This plate closes the aft end of a steering gear and carries a small water-jet unit behind it. Datums: the hull's axis and the plate's front face; y to port, z up.

In front, four bars offer M5 threads at radius 61, up, down and to each side, and a centre bar offers one on the axis. Three 6 mm spindles end here, at (33, 33), (33, −33) and (−33, 33), in flanged bushes of 8 mm outside diameter. Each spindle can push aft with 480 N.

Behind, the jet stands on four 12 mm posts with M5 threads, at (20.7, 49.9), (49.9, 20.7), (−49.9, 20.7) and (20.7, −49.9). Its three leads, with 15 mm plugs, must come forward through the plate.

The tail cover leaves 141 mm across. It all works in seawater at 600 bar, among titanium parts. Two a year.

All the interfaces lie in one plane, so a flat disc is enough: 140 mm across, laser cut from 5 mm titanium grade 2 like the parts round it, then drilled, countersunk and reamed.

A spindle's push lands almost midway between two bar screws, which are 86 mm apart. As a beam, 480 × 86 / 4 = 10,300 N mm on a strip 40 mm wide, less the 8 mm bush hole, gives about 77 MPa against a yield of 275.

Three of the four corners hold spindles. The fourth is free, so the leads pass there, through a slot 60 × 30 mm that takes the plugs easily and still leaves about 11 mm of rim outside it.

The screws into the bars are countersunk from behind, and those into the posts from the front, so no head stands out on either side.

The model, in CadQuery:

```python
"""End plate.

The origin is on the hull's axis, in the plate's front face. Here z runs aft, x points down to starboard at 45 degrees, toward the free corner, and y up to starboard.
"""

import math
import cadquery as cq

PLATE = 5
END_PLATE_R = 70
BEARER_SCREW_R = (79, 61)
TILLER_ARM = 33
JET_POST_R = 54
JET_POSTS = (67.5, 157.5, -157.5, -67.5)
SCREW = 5
SCREW_CLEAR = 5.5
SCREW_SINK = 2.24 * SCREW
BUSH = 8


def polar(r, angle):
    return r * math.cos(math.radians(angle)), r * math.sin(math.radians(angle))


def ring(count, pcd, start=0):
    return [polar(pcd / 2, start + 360 * k / count) for k in range(count)]


def jet_posts():
    return [polar(JET_POST_R, angle) for angle in JET_POSTS]


def end_plate_spots():
    return ring(4, 2 * BEARER_SCREW_R[1], 45) + [(0, 0)]


def bushes():
    return [polar(TILLER_ARM * math.sqrt(2), angle) for angle in (180, -90, 90)]


def make_end_plate():
    return (
        cq.Workplane("XY")
        .circle(END_PLATE_R)
        .pushPoints([(41, 0)])  # the stern jet's leads pass here
        .slot2D(60, 30, 90)
        .extrude(PLATE)
        .faces(">Z")
        .workplane(origin=(0, 0, PLATE))
        .pushPoints(end_plate_spots())
        .cskHole(SCREW_CLEAR, SCREW_SINK, 90)
        .faces("<Z")
        .workplane(origin=(0, 0, 0))
        .pushPoints(jet_posts())
        .cskHole(SCREW_CLEAR, SCREW_SINK, 90)
        .faces("<Z")
        .workplane(origin=(0, 0, 0))
        .pushPoints(bushes())
        .hole(BUSH)
    )


result = make_end_plate()
```
